Ten electric leads have to cross a drone's petrol bay without sharing its air: two of 10 mm, two of 5 mm, one of 4 mm and five of 3 mm. The bay lies between two 4 mm plywood bulkheads, whose outer faces are 858 and 1,460 mm behind the nose. The way is under the tank, between two keels with 80 mm of clear width, above a belly at about z 358 and below a floor at z 415. Bulkheads and a frame between them get openings to suit. Petrol may drip on it, and the thick leads carry 215 A for three minutes. It bears only the leads' weight, and 40 aircraft are built a year.

A plain closed tube separates the leads from the vapour best, because only its two ends need sealing. I saw it from extruded PVC duct, which is cheap, insulates, and stands up to occasional petrol. At 40 a year, anything made specially would cost more and do no better.

The section is 60 × 22 mm with a 1 mm wall. Wide and flat suits the place: the leads lie side by side, and plywood remains above and below the openings in the frames. Inside there are 58 × 20 mm, or about 1,160 mm², of which the leads fill roughly a fifth, so they can be drawn through later.

Its length is 604 mm, so each end stands 1 mm proud of its bulkhead. That gives the glue a corner to run round. The outer corners have a radius of 2 mm.

The part in build123d (millimetres):

```python
"""Conduit. Here z runs aft along the duct from its front end, 857 mm behind the nose; x runs across and y down."""

from functools import cache
from build123d import *

THICK_PLY_T = 9
FLOOR_Z = 415
STAY_Z = 470
FRAMES = {"Nose frame": (207, 9, 552, True, "front"), "Front wing frame": (494, 9, 522, False, "front"), "Battery frame": (858, 4, None, False, None),
          "Hatch frame": (1002, 6, FLOOR_Z - 1, True, None), "Tank frame": (1456, 4, None, False, None), "Seam frame": (1607, 6, FLOOR_Z, True, None),
          "Rear wing frame": (1950, 9, 528, False, "rear"), "Bridge frame": (2195, 6, 528, True, "rear"), "Fin frame": (2376, 4, STAY_Z + THICK_PLY_T, True, None),
          "Firewall": (2524, 9, None, True, None)}
DUCT = (60, 22)
CONDUIT_WALL, CONDUIT_CORNER, CONDUIT_ENDS = 1, 2, (FRAMES["Battery frame"][0] - 1, sum(FRAMES["Tank frame"][:2]) + 1)  # a closed duct takes the leads through the fuel bay


@cache
def make_conduit():
    with BuildPart() as conduit:
        with BuildSketch():
            RectangleRounded(*DUCT, CONDUIT_CORNER)
            RectangleRounded(*(size - 2 * CONDUIT_WALL for size in DUCT), CONDUIT_CORNER - CONDUIT_WALL, mode=Mode.SUBTRACT)
        extrude(amount=CONDUIT_ENDS[1] - CONDUIT_ENDS[0])
    return conduit.part


result = make_conduit()
```
